This shaft carries a gear wheel inside a reducer and drives the customer's chain hub outside it, at 136 rpm and 26 N m. Stations in mm from the front end:

- 0 to 40: hub, bore 20, 6 mm keyway, drawn on by an M6 screw.
- 45 to 52: rubber lip seal for a 24 mm track.
- 55.5 to 67.5: ball bearing, bore 25, fitted from the front.
- 100 to 128: wheel, bore 22, 6 mm keyway, pressed on from the rear.
- 128 to 139: loose spacer.
- 139 to 151: ball bearing, bore 20.

The chain pulls 1,500 N at station 20, in any direction. At station 108 the wheel adds 755 N tangentially, 284 N radially and 200 N of thrust, on a 34.3 mm radius. The front end stands in damp halls that are hosed down; behind the seal there is grease, then oil. Yearly number: 5,000.

The shaft is turned C45, with milled keyways, a hardened seal track and ground seats.

C45 doesn't resist rust. In the hosed halls bare steel in front of the seal would rust, and rust that creeps under the lip would wear it and let water in. The finished shaft therefore gets a wax rust preventive from station 0 to 40. The track gets no wax, because the lip would drag it under itself on the way in. Once the seal is in, waterproof grease covers the track from station 40 to the lip, near station 50. The hub then goes on with the same grease, which is renewed behind it whenever the chain is oiled.

The diameters rise from both ends to a 30 mm collar. The front bearing stops against one side of it and the wheel against the other. The seal track is 24 mm, so the 25 mm bearing passes over it without scraping, and a 3 mm cone leads the lip on. The wheel's seat is 22.02 mm for a light press fit. It stops 0.5 mm short of the hub's rear face, so the spacer bears on the hub.

The chain hub's key is 32 mm long. Its flanks carry 2,600 N / (2.5 x 26) = 40 MPa.

Bending is worst at the front of the wheel's keyway. The chain puts 745 N on the rear bearing and the gear 390 N on the front one: (745 x 43.5 + 390 x 40) / 880 mm³ = 55 MPa, which is modest for C45.

The part in CadQuery (millimetres):

```python
"""Output shaft, along z from its front end at z = 0.

The _X values and the keyways' middles count from a point 52 mm behind the front end; subtracting START turns them into stations.
"""

import math
import cadquery as cq

GRIP = 0.02
K6 = 0.01  # bearing seats and the shaft end lie this much over their nominal size
EDGE = 0.5
PITCH = 1  # M6
BEARING_W = 12  # 6005
KEY_DEPTH = 3.5  # DIN 6885: depth in shaft
LIP_LEAD = (1, 3)
OUTPUT_TRACK = 24
LEDGE_X = 94
PLATE_T = 8
PLATE_LIP = 3
FRONT_BEARING_X = 3.5
SEAT_X = LEDGE_X + PLATE_T - PLATE_LIP  # the rear bearing ends here
SPACER_X = 76
HUB_BORE, HUB_X = 22, 48
START = -52
KEYWAYS = [(6, 32, -32, 20), (6, 25, 62, 22)]  # width, span, middle, shaft diameter
RELIEF_W, RELIEF_DEPTH, CENTRE_D, END_CENTRE_D, END_TAP = 1.1, 0.2, 4, 9, 16


def tan(degrees):
    return math.tan(math.radians(degrees))


# shaft end 20 x 40 with a DIN 6885 key and a DIN 332 M6 centre; waxed against rust, but only up to the seal track
end_r = (20 + K6) / 2
track_r = OUTPUT_TRACK / 2
front_r = (25 + K6) / 2
collar_r = 30 / 2
hub_r = (HUB_BORE + GRIP) / 2
rear_r = (20 + K6) / 2

end_z = -12 - START
track_z = FRONT_BEARING_X - 1.5 - START
front_z = FRONT_BEARING_X + BEARING_W - START
collar_z = HUB_X - START
hub_z = SPACER_X - EDGE - START
length = SEAT_X - START

shaft = (
    cq.Workplane("XZ")
    .polyline([
        (0, 0),
        (end_r - 2 * EDGE, 0),
        (end_r, 2 * EDGE),
        (end_r, end_z),
        (track_r - LIP_LEAD[0], end_z),
        (track_r, end_z + LIP_LEAD[1]),
        (track_r, track_z),
        (front_r, track_z + front_r - track_r),  # a low step is all lead-in
        (front_r, front_z),
        (collar_r - EDGE, front_z),
        (collar_r, front_z + EDGE),
        (collar_r, collar_z - EDGE),
        (collar_r - EDGE, collar_z),
        (hub_r, collar_z),
        (hub_r, hub_z - (hub_r - rear_r)),
        (rear_r, hub_z),
        (rear_r, length - 2 * EDGE),
        (rear_r - 2 * EDGE, length),
        (CENTRE_D / 2, length),
        (0, length - CENTRE_D / 2 / tan(30)),
    ])
    .close()
    .revolve(360, (0, 0), (0, 1))
)

# the reliefs where a ground seat meets its shoulder
for d, z in [
    (20, end_z - RELIEF_W),
    (OUTPUT_TRACK, track_z - RELIEF_W),
    (25, front_z - RELIEF_W),
    (HUB_BORE, collar_z),
    (20, hub_z),
]:
    relief = (
        cq.Workplane("XY", origin=(0, 0, z))
        .circle(20)
        .circle(d / 2 - RELIEF_DEPTH)
        .extrude(RELIEF_W)
    )
    shaft = shaft.cut(relief)

for width, span, middle, d in KEYWAYS:
    keyway = (
        cq.Workplane("YZ", origin=(d / 2 - KEY_DEPTH, 0, middle - START))
        .slot2D(span, width, 90)
        .extrude(d / 2)
    )
    shaft = shaft.cut(keyway)

# A blind thread with its centre; the core hole goes three pitches further.
thread_r = 6 / 2
core_r = (6 - PITCH) / 2
core_depth = END_TAP + 3 * PITCH
end_thread = (
    cq.Workplane("XZ")
    .polyline([
        (0, 0),
        (END_CENTRE_D / 2, 0),
        (thread_r, (END_CENTRE_D / 2 - thread_r) / tan(30)),
        (thread_r, END_TAP),
        (core_r, END_TAP),
        (core_r, core_depth),
        (0, core_depth + core_r / tan(70)),
    ])
    .close()
    .revolve(360, (0, 0), (0, 1))
)

result = shaft.cut(end_thread)
```
